- Job: closes a window in a robot's foot, carries the brake release board and guards its four push buttons.
- Datum: middle of the lid.
- Seat: a milled pad, 170 x 72 mm with corners of R 6, round a window of about 124 x 54 mm. Four M5 threads at (±76, ±26).
- Between pad and lid lies a 1.5 mm rubber sheet, which also covers the buttons. It has 8 mm holes for the standoffs to pass.
- Board: 116 x 48 mm, hung below on six M3 standoffs, 10 mm long, at x = -53, 0 and 53, y = ±19. They must stand on something hard.
- Buttons: at x = -39, -13, 13 and 39, y = 8. A fingertip presses them through the rubber; a leaning hand or a dropped tool must not.
- Dusty hall. 300 a year.

The lid has to be stiff enough to press a rubber sheet, yet let a finger through in four places. A flat plate of 2 mm DC01 does both if six screws hold it; with four it would press the rubber only near its ends. It is laser-cut, which needs no tool at 300 a year, then tumbled and painted.

Its outline follows the pad, 170 x 72 mm with corners of R 6. Four 5.5 mm holes take the M5 screws. Alone, they are too far apart for the long sides. To squeeze the 9 mm wide strip of rubber there by a fifth, 0.3 mm, takes about 0.8 MPa, or 7 N per mm of side, and over the 152 mm between the screws that would bow the lid by some 2 mm, even if its ends stayed level. So two more holes, of 4.5 mm at (0, ±31.5), take M4 x 10 screws. The foot's designer is asked for M4 threads, 8 mm deep, at the same places in the pad, and the rubber's designer for 4.5 mm holes. Half the span bows a sixteenth as far, by about 0.12 mm, or by 0.25 mm if the lid's ends tilt freely. Either is less than the squeeze.

The six standoffs are screwed on through 3.4 mm holes and bear on the steel. The board therefore keeps its distance however far the rubber is squeezed, and it comes out with the lid.

Over each button is a 14 mm hole. A fingertip reaches the rubber through it, while a flat hand rests on the plate. The buttons are 26 mm apart, so 12 mm of steel stays between the holes.

The holes don't stop a dropped screwdriver, or any other tool thinner than 14 mm. While the cabinet's key switch makes the buttons live, such a tool can free a brake and let an arm fall. So the lid carries a flap of 2 mm steel over the holes, 120 x 34 mm, on a sprung hinge along y = -10. It rests on the three standoff screws at y = 19. A hand lifts it to reach the buttons, by its free edge, which is turned up by 10 mm.

The hinge's fixed leaf, 1 mm thick and 14 mm wide, lies on the lid under the heads of the three standoff screws at y = -19. It needs no holes of its own in lid or rubber, and the M3 x 6 screws still reach 3 mm into their standoffs. Flap and hinge are a piece of their own, ordered with the lid, which doesn't go on a robot without them. The model below is the lid alone.

CAD program (FreeCAD, mm):

```python
"""Button lid."""

import FreeCAD as App
import Part
from FreeCAD import Vector

CLEAR = {3: 3.4, 4: 4.5, 5: 5.5, 6: 6.6, 8: 9, 10: 11, 12: 13.5, 16: 18.5}


def grid(xs, ys):
    return [(x, y) for x in xs for y in ys]


def both(v, centre=0):
    return centre - v, centre + v


LID_SIZE = (170, 72)
COVER_THICK = 2
COVER_CORNER = 6
LID_BOLTS = grid(both(76), both(26))
MIDDLE_BOLTS = grid((0,), both(31.5))  # M4, to press the rubber along the long sides
BRAKE_BOARD_BOLTS = grid((-53, 0, 53), both(19))  # those at y = -19 also hold the hinge of the flap over the buttons
BRAKE_BUTTONS = [(x, 8) for x in (-39, -13, 13, 39)]


def panel(size, radius, thick):
    length, width = size
    plate = Part.makeBox(length, width, thick, Vector(-length / 2, -width / 2, 0))
    corners = [e for e in plate.Edges if e.BoundBox.ZLength > thick / 2]
    return plate.makeFillet(radius, corners)


def pierced(plate, *patterns):
    """The plate less round holes, given as (diameter, places)."""
    height = plate.BoundBox.ZMax + 2
    holes = [Part.makeCylinder(d / 2, height, Vector(x, y, -1)) for d, places in patterns for x, y in places]
    return plate.cut(holes)


def button_lid():
    return pierced(panel(LID_SIZE, COVER_CORNER, COVER_THICK), (CLEAR[5], LID_BOLTS), (CLEAR[4], MIDDLE_BOLTS), (CLEAR[3], BRAKE_BOARD_BOLTS), (14, BRAKE_BUTTONS))


result = button_lid()
Part.show(result)
```
